Between a potted varistor and the switch lever above it, a surge cartridge needs an insulating floor on which the lever glides through 25° and which leaves only the solder land bare. From the lever's pivot post (2.4 mm), the room runs from -25.9 to 13.9 mm across and -2.3 to 36.3 mm along; the land covers -6 to -2.2 and 23.4 to 30.4, 0.2 mm below the gliding face, and slopes away towards plus. A strip on the lever is soldered to the land and slides off towards minus when the solder melts. A live blade fills 4 to 11 across, up to 2.9 along; the tab soldered under it comes up through the floor's level at 3 to 10 across. A spring's loop sits on a second post at (-23.4, 32.4), 3.85 mm above the face. Ribs support the floor from 1 mm below the face, a lid closes the room 7.2 mm above it, and an arc may burn at the land, so the material must be V-0.

The floor has to insulate near an arc, so I mould it in V-0 polyamide. The ribs leave 1 mm, which is its thickness. The plate is 39.6 x 38.4 mm and drops into the room with little play.

Its window is 5.6 x 7.8 mm. It leaves 0.4 mm around the flat land and more where the tab slopes away. The window's edge towards minus, over which the freed strip slides, has a 0.3 mm chamfer so that the strip can't catch. A corner is cut away around the live blade and its tab.

The floor must not lift, or the slit under the lever would grow. Two slim stays, 7.2 mm high, reach up to the lid, which holds the floor down on its ribs. They stand at the sides, out of the lever's way. A sleeve around the second post, 3.85 mm high, seats the spring's loop at its height. All of this lies along the draw.

The model, in FreeCAD:

```python
"""Partition. Parts the disconnector from the potted disc, and leaves only the solder land bare; the lid bears on its stays.

The lever's pivot post stands at X 6, Y 21.6, and the gliding face lies at Z 0.5; X runs across and Y along.
"""

import math

import FreeCAD as App
import Part
from FreeCAD import Vector

POLE = 18
HALF = POLE / 2
DRAFT = 0.5
PLAY = 0.2
POCKET_X = 22.6
POCKET_Y = 18
CORNER_R = 1
BLADE_Z = 1
BLADE_T = 1
BLADE_Y = (10.5, 24.5)
CASE_X = POCKET_X - PLAY
CASE_Z = HALF - 0.1
SKIN = 1.2
END_WALL = 2.4
DAM_Y = (58, 58.8)
ROOM_X, ROOM_Z = CASE_X - END_WALL, CASE_Z - SKIN
DISC_X = 1
PLATE = 30
TAB_W = 7
DECK_T = 1
LAND_X = (0, 3.8)
LAND_Y = 48.5
STAYS = [(18.5, 34), (-18.5, 49.5)]
DECK_Z = BLADE_Z - BLADE_T / 2
BACK_TAB_X = DISC_X + (PLATE - TAB_W) / 2
PIVOT = (6, 21.6)
POST_D = 2.4
HUB_D = 4.3
LAP_Y = (LAND_Y - TAB_W / 2, LAND_Y + TAB_W / 2)
HOOKS_X = (-17.4, 17.5)
SPRING_Y = 54
SPRING_Z = 4.6
SPRING_WIRE = 0.5
LOOP_Z = SPRING_Z - SPRING_WIRE / 2
ANCHOR = (HOOKS_X[0], SPRING_Y)


def patch(x0, x1, y0, y1):
    """A rectangle by its edges, as thick as the deck."""
    return Part.makeBox(x1 - x0, y1 - y0, DECK_T, Vector(x0, y0, DECK_Z - DECK_T))


edge = ROOM_X - PLAY
slope = math.tan(math.radians(DRAFT))

deck = patch(-edge, edge, POCKET_Y + SKIN + PLAY, DAM_Y[0] - PLAY)
deck = deck.cut(patch(BACK_TAB_X - TAB_W / 2 - 2 * PLAY, edge, POCKET_Y, BLADE_Y[1] + 2 * PLAY))  # clears the live blade and the tab under it
deck = deck.removeSplitter()
deck = deck.makeFillet(CORNER_R, [e for e in deck.Edges if e.BoundBox.ZLength > DECK_T / 2])
deck = deck.cut(patch(LAND_X[0] - 2 * PLAY, LAND_X[1] + DECK_T + 2 * PLAY, LAP_Y[0] - 2 * PLAY, LAP_Y[1] + 2 * PLAY))

foot = Vector(LAND_X[0] - 2 * PLAY, LAND_Y, DECK_Z)
deck = deck.makeChamfer(0.3, [e for e in deck.Edges if e.CenterOfMass.distanceToPoint(foot) < 0.01])  # the strip's foot can't catch here

posts = []
for at, d, top in ((STAYS, 1.6, ROOM_Z), ([ANCHOR], HUB_D, LOOP_Z)):  # the sleeve seats the spring's loop
    height = top - DECK_Z
    for x, y in at:
        posts.append(Part.makeCone(d / 2, d / 2 - height * slope, height, Vector(x, y, DECK_Z)))
deck = deck.multiFuse(posts).removeSplitter()

for x, y in (PIVOT, ANCHOR):
    r = POST_D / 2 + 0.1
    deck = deck.cut(Part.makeCone(r, r + ROOM_Z * slope, ROOM_Z, Vector(x, y, LOOP_Z), Vector(0, 0, -1)))

result = deck
Part.show(result)
```
